The front of a cutting machine's bed has a sloping nose. This cover carries the nose round to the left corner.

- Datum: bed centre for x and y, floor for z; front is -y.
- The front cover ends at x = -880. Its outline, to be continued flush, runs from (y -2040, z 620) to (-2330, 620), rounded by 87, then (-2425, 270), (-2360, 194) and back under the bed.
- An end panel closes the corner from x = -1173 outward.
- A way cover's end frame is screwed on from behind, against the plane y = -2040, with M4 at x = -957 and -1037, z = 591.
- The frame's underside, z = 196, has M5 threads at x = -920 and -990, y = -2150.
- Visible surface, knocked by sheets and shoes; 200 a year.

The outline is the same all across the width, so one strip of sheet folded along x makes it. I use 2 mm DC01, which folds cleanly and takes powder coating. It is welded to the end panel first, so the corner is coated as one.

The strip is 292.5 mm wide and leaves a seam of 0.5 mm to the front cover. At the rear its top edge turns down by 44 mm. This flange takes the way cover: two 5.4 mm holes hold M4 press nuts, since 2 mm of sheet is too thin for a useful thread.

The lower edge runs back under the bed to y = -2100 and lies against the frame. Its two holes are 6.6 mm for M5 screws, so the corner can be shifted until the seam is even.

The part in CadQuery (millimetres):

```python
"""Left corner skin."""

import cadquery as cq

TOP, BOTTOM, HALF_WIDTH, SHEET = 620, 194, 1175, 2
COVER_X = 880
FRONT_SEAM = -2040
BROW, BROW_R, NOSE, CHIN_Y = (-2330, TOP), 85, (-2425, 270), -2360
UNDER_Y, UNDER_SCREW_Y = 2100, 2150                                 # flanges under the bed
CORNER_SCREW_X = (920, 990)
SEAM = 0.5
Y_BELLOWS_X = 997
FRAME_SCREW = 40
FRAME_SCREW_Z = 591
CLEAR = {3: 3.4, 4: 4.5, 5: 5.5, 6: 6.6, 8: 9, 10: 11}
CLINCH_HOLE = 5.4
Z = cq.Vector(0, 0, 1)
BOTH = (1, -1)


def inner_face(path, t):
    """The sharp corners of a sheet's other face, with one face along path and its metal to the left."""
    points = [cq.Vector(u, v, 0) for u, v in path]
    ways = [(b - a).normalized() for a, b in zip(points, points[1:])]
    far = []
    for k, p in enumerate(points):
        a, b = ways[max(k - 1, 0)], ways[min(k, len(ways) - 1)]
        q = p + Z.cross(a + b) * (t / (1 + a.dot(b)))
        far.append((q.x, q.y))
    return far


FRAME_HOLES = [(-(Y_BELLOWS_X + s * FRAME_SCREW), FRAME_SCREW_Z) for s in BOTH]
FRONT_PROFILE = [BROW, NOSE, (CHIN_Y, BOTTOM), (-UNDER_Y, BOTTOM)]


def make_left_corner_skin():
    x_min, x_max = -(HALF_WIDTH - SHEET), -(COVER_X + SEAM)
    outside = [(FRONT_SEAM, FRAME_SCREW_Z - 15), (FRONT_SEAM, TOP), *FRONT_PROFILE]
    inside = inner_face(outside, SHEET)
    skin = (
        cq.Workplane("YZ", origin=(x_min, 0, 0))
        .polyline(outside + inside[::-1])
        .close()
        .extrude(x_max - x_min)
    )

    # bends: the inside radius is one thickness, except at the brow
    x_mid = (x_min + x_max) / 2
    for outer, inner in zip(outside[1:-1], inside[1:-1]):
        r = BROW_R if outer == BROW else SHEET
        skin = skin.edges(cq.selectors.NearestToPointSelector((x_mid, *inner))).fillet(r)
        skin = skin.edges(cq.selectors.NearestToPointSelector((x_mid, *outer))).fillet(r + SHEET)

    frame_holes = (
        cq.Workplane("XZ", origin=(0, FRONT_SEAM, 0))
        .pushPoints(FRAME_HOLES)
        .circle(CLINCH_HOLE / 2)
        .extrude(SHEET)
    )
    under_holes = (
        cq.Workplane("XY", origin=(0, 0, BOTTOM))
        .pushPoints([(-x, -UNDER_SCREW_Y) for x in CORNER_SCREW_X])
        .circle(CLEAR[6] / 2)
        .extrude(SHEET)
    )
    return skin.cut(frame_holes).cut(under_holes)


result = make_left_corner_skin()
```
